- Clear cover over a three-dial counter, with the fixed mark against which the dials are read.
- Datum: the dials' axis; heights above the syringe's tip; X backward.
- The handle's front wall has an opening 10.8 mm wide and 16 mm high, centred at 262. The wall's inside is at radius 10, its outside at X −12.8.
- Two frame shelves, front radius 8.3 mm, stand behind at 250.5 to 253.5 and 272 to 275.5.
- A label strip slides in the gap between wall and shelves. Its cut-out leaves Y −0.8 to 4.6 free, from 250.5 to 274, in all positions.
- The drums have 8.05 mm radius. The finest scale, with 50 ticks round, is at 253.6 to 257, read at Y 1.9.
- It goes in from inside the handle, before the frame. The outside is wiped with 70% ethanol.
- 10,000 a year.

The frame closes the space behind the opening, so the window needs no clips or glue. A tongue at each end, 3 mm wide, is shut in between the handle's wall and a shelf. The tongues stand off centre, from Y 0.4 to 3.4, because only there does the sliding strip leave room.

The pane is 10.6 by 15.8 mm and 1.1 mm thick. Its face lies at X −11.4, below the handle's surface, where it is less likely to be scratched. A small triangular pointer grows from its back at Y 1.9 and ends about 0.6 mm from the fine scale. The ticks are 1 mm apart, so from 30° to the side the reading shifts by about a third of a division, and from 45° by over half; it should be read from straight ahead.

The pointer is as clear as the pane and by itself hardly shows from the front. So a red line, 0.3 mm wide and 0.9 mm long, is pad-printed on its end face at Y 1.9, from just above the lower tongue up to the pointer's tip. The ink is an opaque two-part one for polycarbonate. It is cured before the window is laid in, and lies inside, where the cloth doesn't reach.

Polycarbonate is clear and tough. It stands wiping with ethanol as long as it isn't under stress, which loose trapping avoids. It is moulded front to back, with the gate on the upper tongue's end, out of sight.

The part in CadQuery (millimetres):

```python
"""Window."""

from math import radians, tan
import cadquery as cq

DRAFT = 0.55
PLAY = 0.2
ROOM_Z = 190
ROOM_R = 10.7
WINDOW_X, WINDOW_Z, WINDOW_L, WINDOW_W, MARKER_Y = -10.3, 262, 16, 10.8, 1.9
TONGUE_W = 3
SHELF_R = 8.3
INDICATOR_SPAN = (208.8, 288)


def turned(*points):
    """A solid of revolution about Z from (radius, height) corners."""
    return cq.Workplane("XZ").polyline(points).close().revolve(360, (0, 0, 0), (0, 1, 0))


def block(x, y, z):
    """A box between limits; a single y stands for both sides."""
    y = y if isinstance(y, tuple) else (-y, y)
    return (
        cq.Workplane("XY")
        .box(x[1] - x[0], y[1] - y[0], z[1] - z[0], centered=False)
        .translate((x[0], y[0], z[0]))
    )


def lining(inner, gap):
    """The room between a radius and the handle's front wall."""
    low, high = INDICATOR_SPAN
    return turned((inner, low), *[(ROOM_R - gap - (z - ROOM_Z) * tan(radians(DRAFT)), z) for z in INDICATOR_SPAN], (inner, high))


low, high = WINDOW_Z - (WINDOW_L - PLAY) / 2, WINDOW_Z + (WINDOW_L - PLAY) / 2
across = (MARKER_Y - TONGUE_W / 2, MARKER_Y + TONGUE_W / 2)

# laid in from inside: two tongues are shut in between the handle's wall and the frame's shelves
window = (
    block((-12, 0), across, (low - 2.6, low + 1.2))
    .union(block((-12, 0), across, (high - 1.2, high + 3.6)))
    .intersect(lining(SHELF_R + 0.1, 0.05))
)
for z in ((low, low + 1.2), (high - 1.2, high)):
    window = window.union(block((WINDOW_X, -9), across, z))
window = window.union(block((WINDOW_X - 1.1, WINDOW_X), (WINDOW_W - PLAY) / 2, (low, high)))

# reading marker, close over the fine scale; a red line is printed on its end face
marker = (
    cq.Workplane("YZ", origin=(WINDOW_X, 0, 0))
    .polyline([(MARKER_Y - 0.8, low + 1), (MARKER_Y + 0.8, low + 1), (MARKER_Y, low + 2.2)])
    .close()
    .extrude(1.85)
)

result = window.union(marker)
```
